Two prongs grip a ball at the end of a robot's arm. Each is a tube that swings on a hinge between two parallel bars, and this part joins tube to hinge.

The datum is the hinge axis, midway between the bars, with the prong pointing ahead:
- The bars are 25.4 mm wide, centred on the axis, and 49.2 mm apart.
- Two flanged bushes, 16 mm outside and 10 mm long with 22 x 3 mm flanges, sit between part and bars with 0.6 mm of total end play.
- The prong is 19.05 mm tube, cross-bolted with M5 at 45 mm.
- Another fitting on the prong begins at 63 mm. Between the bars, on the side toward the other prong, a post stands 72 mm from the axis; whatever lies behind the axis swings toward it as the prong opens.
- An 8 x 70 mm spring pin in the part must meet the bars' rear faces when the prong has swung 77° outward. The load there is 26 N m.
- Gripping gives 40 N m about the hinge; bumps bend the prong up or down with 25 N m.
- Two are needed a year.

Three jobs meet in one block: a tall barrel for the bushes, a nose for the tube and a tail for the stop pin. For two pieces I mill that outline from 6061-T6, 25.4 mm thick, then drill and ream in a jig.

The barrel is 49.2 - 6 - 0.6 = 42.6 mm high, so the bushes sit as far apart as the bars allow. The 25 N m from a bump then loads each with about 650 N.

The nose ends at 62 mm. Its 19.2 mm socket is 40 mm deep with 3.1 mm walls, and the M5 bolt crosses it at 45 mm.

The tail is 16 mm high, so the pin stands out above and below to meet both bars. The pin sits 49 mm behind the axis and 5.5 mm to one side, which sets the 77° stop. There it presses on the bars with about 560 N in all. Turned over, the same part fits the other prong.

The model, in CadQuery:

```python
"""Knuckle."""

import math
import cadquery as cq

TUBE = 25.4
M5_HOLE = 5.5
BREAK, DRILL_POINT = 0.5, 118  # lead-in on turned ends and bores
CROSS_H = 100
CROSS_GAP = CROSS_H - 2 * TUBE
HINGE_BUSH = (16, 10)
HINGE_FLANGE = (22, 3)
HINGE_FLOAT = 0.6
KNUCKLE_H = CROSS_GAP - 2 * HINGE_FLANGE[1] - HINGE_FLOAT
KNUCKLE_BARREL, KNUCKLE_NOSE, KNUCKLE_TAIL, KNUCKLE_TAIL_H, KNUCKLE_FILLET = 14, 62, 56, 16, 6
STOP_AT = (-49, 5.5)
STOP_PIN = 8
PRONG_START = 22
PRONG_BOLT = 45
PRONG_SEAT = 19.2

upper = [
    (KNUCKLE_NOSE, TUBE / 2),
    (KNUCKLE_BARREL, TUBE / 2),
    (KNUCKLE_BARREL, KNUCKLE_H / 2),
    (-KNUCKLE_BARREL, KNUCKLE_H / 2),
    (-KNUCKLE_BARREL, KNUCKLE_TAIL_H / 2),
    (-KNUCKLE_TAIL, KNUCKLE_TAIL_H / 2),
]

# Body, with the inner corners beside the barrel rounded first
knuckle = (
    cq.Workplane("XZ")
    .polyline(upper + [(x, -z) for x, z in reversed(upper)])
    .close()
    .extrude(TUBE / 2, both=True)
    .edges("|Y")
    .filter(lambda e: abs(e.Center().x) < KNUCKLE_BARREL + 1 and abs(e.Center().z) < KNUCKLE_H / 2 - 1)
    .fillet(KNUCKLE_FILLET)
    .edges("|Y and (>Z or <Z)")
    .fillet(1)
    .edges("|Y and <X")
    .fillet(3)
)

# Hinge bore with its lead-in, stop pin and prong bolt
knuckle = (
    knuckle.faces(">Z")
    .workplane(origin=(0, 0, 0))
    .hole(HINGE_BUSH[0])
    .faces(">Z")
    .edges("%CIRCLE")
    .chamfer(BREAK)
    .faces(">Z")
    .workplane(origin=(0, 0, 0))
    .pushPoints([STOP_AT])
    .hole(STOP_PIN)
    .faces(">Z")
    .workplane(origin=(0, 0, 0))
    .pushPoints([(PRONG_BOLT, 0)])
    .hole(M5_HOLE)
)

# Blind prong seat, ending in the drill's point
point = PRONG_SEAT / 2 / math.tan(math.radians(DRILL_POINT / 2))
seat = (
    cq.Workplane("XY")
    .polyline([
        (KNUCKLE_NOSE, 0),
        (KNUCKLE_NOSE, PRONG_SEAT / 2),
        (PRONG_START, PRONG_SEAT / 2),
        (PRONG_START - point, 0),
    ])
    .close()
    .revolve(360, (0, 0, 0), (1, 0, 0))
)

result = knuckle.cut(seat)
```
